Two upright posts on a pallet jack's deck keep the fork from moving along the truck while it rises.

- The deck is 8 mm thick, its top 118 mm above the floor. The post stands over an 18 mm hole and is fastened from below. It must be possible to shift it sideways until it is tightened, because the fork's bushes decide its place.
- The fork's lug carries a plain bush for a 30 mm shaft, 20 mm long. With the fork down, the lug spans 137 to 157 mm above the floor. It travels up to 66 mm.
- When braking with the fork 60 mm up, the bush pushes sideways with 1.25 kN.
- A stop on the post's top must keep the fork from being lifted off, without ending its normal travel.
- Two per truck, 400 a year.

A plain round post, screwed at both ends, covers all of this. The M12 thread in its foot takes a screw through the 18 mm hole, so the post can float 3 mm each way before it is tightened. The screw's head is itself 18 mm wide, so a washer 44 mm wide and 5 mm thick must bridge the hole under the deck. The M12 thread in its top holds a washer as the stop.

The length follows from the travel: 39 mm from the deck to the lug's top, 66 mm of travel and 2 mm to spare make 107 mm. The washer is therefore never touched in normal use.

The diameter is 29.95 mm, to run in the bush. With the force 89 mm above the deck, the foot sees 111 Nm. Less the tapped hole, that is about 43 MPa, light for C45.

The post is cut from bright bar, tapped, ground and hard-chromed, since the lined bush needs a smooth surface that won't rust. A 0.5 mm chamfer at the foot leads it in, as the post is dropped through the bush from above.

The model, in FreeCAD:

```python
"""Guide post. Its foot stands on z = 0, the deck's top, which lies 118 above the floor."""

import FreeCAD as App
import Part
from FreeCAD import Vector

UP = Vector(0, 0, 1)
DOWN = Vector(0, 0, -1)
PITCH = {3: 0.5, 4: 0.7, 5: 0.8, 6: 1, 8: 1.25, 12: 1.75}
STROKE = 60
TRAVEL = STROKE + 6  # the rams that lift the fork can go 6 beyond its working stroke
DECK_UNDER = 110
DECK_T = 8
DECK_TOP = DECK_UNDER + DECK_T
SHAFT_SLIP = 29.95
BLOCK_T = 20
POST_THREAD = 28
LUG_Z = 137
LUG_TOP = LUG_Z + BLOCK_T
POST_TOP = LUG_TOP + TRAVEL + 2  # the rams end the travel; the washers only keep the fork from being lifted off


def drilled(shape, d, depth, places):
    """Holes from each place (origin, way), against its way."""
    return shape.cut([Part.makeCylinder(d / 2, depth, origin, -way) for origin, way in places])


def tapped(shape, d, depth, places, pitch=None):
    """Blind threads from each place, against its way, over a core hole that is three pitches deeper."""
    pitch = pitch or PITCH[d]
    shape = drilled(shape, d, depth, places)
    return drilled(shape, d - pitch, depth + 3 * pitch, places)


length = POST_TOP - DECK_TOP
part = Part.makeCylinder(SHAFT_SLIP / 2, length)
for z, size in ((0, 0.5), (length, 1)):
    part = part.makeChamfer(size, [e for e in part.Edges if abs(e.CenterOfMass.z - z) < 1e-4])
part = tapped(part, 12, POST_THREAD, [(Vector(0, 0, 0), DOWN), (Vector(0, 0, length), UP)])

result = part
Part.show(result)
```
